The fingers of a crane's claw hang on pairs of flat links, and each joint must stay free although its screw is fully tightened. This small piece makes that possible. It sits in a 4.5 mm hole through a part 3 mm thick, which is a steel finger at the links' lower end and an aluminium lug of the claw's collar at their upper end; a link, with a 3.2 mm hole, lies against each side. An M3 screw with a lock nut goes through all three and clamps the links. The joint swings by up to about 45° at every grip, with a load of some 15 N, and gets no regular oiling. A machine has six such joints, which makes 1,200 pieces a year.

The screw should clamp the links onto this bush, not onto the part between them. So the bush is 3.3 mm long in a 3 mm part, and 0.15 mm of play remains on each side however tight the nut is.

Its outside is 4.42 mm, which leaves 0.08 mm in the 4.5 mm hole: free to turn, with little rattle at the fingertip. The 3.1 mm bore fits closely over the screw.

Brass C360 slides on steel or aluminium without regular oil. The pressure is low: 15 / (4.42 x 3) = 1.1 MPa. It also cuts cleanly, so the bush is turned, drilled and parted from bar in one go, then tumbled to take off the burrs.

The wall is only 0.66 mm thick, and each end meets its link on only 7.3 mm², which takes the clamping force. The nut should be tightened with care.

The part in CadQuery (millimetres):

```python
"""Link bush. Longer than lug and finger are thick, so that the tightened screw leaves them free."""

import cadquery as cq

PIVOT_HOLE = 4.5
LINK_BUSH_L = 3.3
LINK_BUSH = (PIVOT_HOLE - 0.08, 3.1)

result = (
    cq.Workplane("XY")
    .circle(LINK_BUSH[0] / 2)
    .circle(LINK_BUSH[1] / 2)
    .extrude(LINK_BUSH_L / 2, both=True)
)
```
